A sliding door leaf has a folded outer skin and a frame of steel tube; its inner side needs closing, flush, because another leaf passes 7 mm behind it. The skin's side flanges are 802 mm apart inside and stand 1 mm proud of the frame. Heights are from the leaf's foot: the frame's lowest tube lies from 26 to 66 mm, and a hanger's underside at 1,944 mm. To take the leaf off its floor roller, it is lifted 16 mm under that hanger. A spatter pane, 472 x 664 mm with 5 mm corners, lies flush in the same face, centred at 1,249 mm. The inner side meets weld spatter. 80 a year.

Flush means that the sheet lies between the flanges and fills the 1 mm over the frame: 800 mm wide and 1 mm thick. At 802 mm it would be exactly as wide as the space, and a folded skin can come out half a millimetre or more too narrow for that. At 800 mm it has 1 mm of play at each flange, which the weld bridges. The tubes behind it carry it, so it needs no folds, and 2 mm would add another 9 kg to a leaf that has to be lifted off its roller.

It begins at 46 mm, on the middle of the lowest tube, where it can be welded. It ends at 1,926 mm, which leaves 18 mm under the hanger: the 16 mm of lift and 2 mm to spare.

The pane's opening is 476 x 668 mm with 7 mm corners, 2 mm of play all round for the plastic's growth with heat. The sheet is laser cut from DC01, stitch welded to keep it flat, and coated with the leaf.

The model, in build123d:

```python
"""Front leaf back. y is the height over the floor; the leaf's foot lies at y = 143."""

from types import SimpleNamespace
from build123d import *

SHEET = 2
LEAF_W = 806
LEAF_X = 1874
LEAF_LOW = 143
EDGE_D = 28
EDGE_GAP = 3
DOOR_TRAVEL = LEAF_X - LEAF_W / 2 - EDGE_D - EDGE_GAP
FRONT_LEAF = SimpleNamespace(top=2122, rail=2102, reach=120, travel=DOOR_TRAVEL, rungs=(590, 1000, 1784))
STILE_W = 40
STILE_L = 1846
BACK_SKIN_T = 1
BACK_SKIN_PLAY = 1  # at each flange of the folded skin; the weld bridges it
LEAF_LIFT = 16
HANGER_H = 30
WINDOW_W = 392
WINDOW_H = 584
WINDOW_Z = 1392
WINDOW_LAP = 20
PANE_W, PANE_H = WINDOW_W + 4 * WINDOW_LAP, WINDOW_H + 4 * WINDOW_LAP
PANE_PLAY = 2
GUIDE_H = 26
CUT = Mode.SUBTRACT


def slab(x0, x1, y0, y1, z0, z1, radius=0, along=Axis.Z, mode=Mode.ADD):
    """A block between its faces, with the edges along one axis rounded."""
    block = Solid.make_box(x1 - x0, y1 - y0, z1 - z0, Plane((x0, y0, z0)))
    add(block.fillet(radius, block.edges().filter_by(along)) if radius else block, mode=mode)


STILE_LOW = LEAF_LOW + GUIDE_H
LEAF_RAIL_Z = (STILE_LOW + STILE_W / 2, STILE_LOW + STILE_L - STILE_W / 2)
leaf = FRONT_LEAF
window = True

half, top = LEAF_W / 2 - SHEET - BACK_SKIN_PLAY, leaf.rail - HANGER_H / 2 - LEAF_LIFT - 2
with BuildPart() as skin:
    slab(-half, half, LEAF_RAIL_Z[0], top, 0, BACK_SKIN_T)
    if window:
        x, y = PANE_W / 2 + PANE_PLAY, PANE_H / 2 + PANE_PLAY
        slab(-x, x, WINDOW_Z - y, WINDOW_Z + y, 0, BACK_SKIN_T, 5 + PANE_PLAY, mode=CUT)

result = skin.part
```
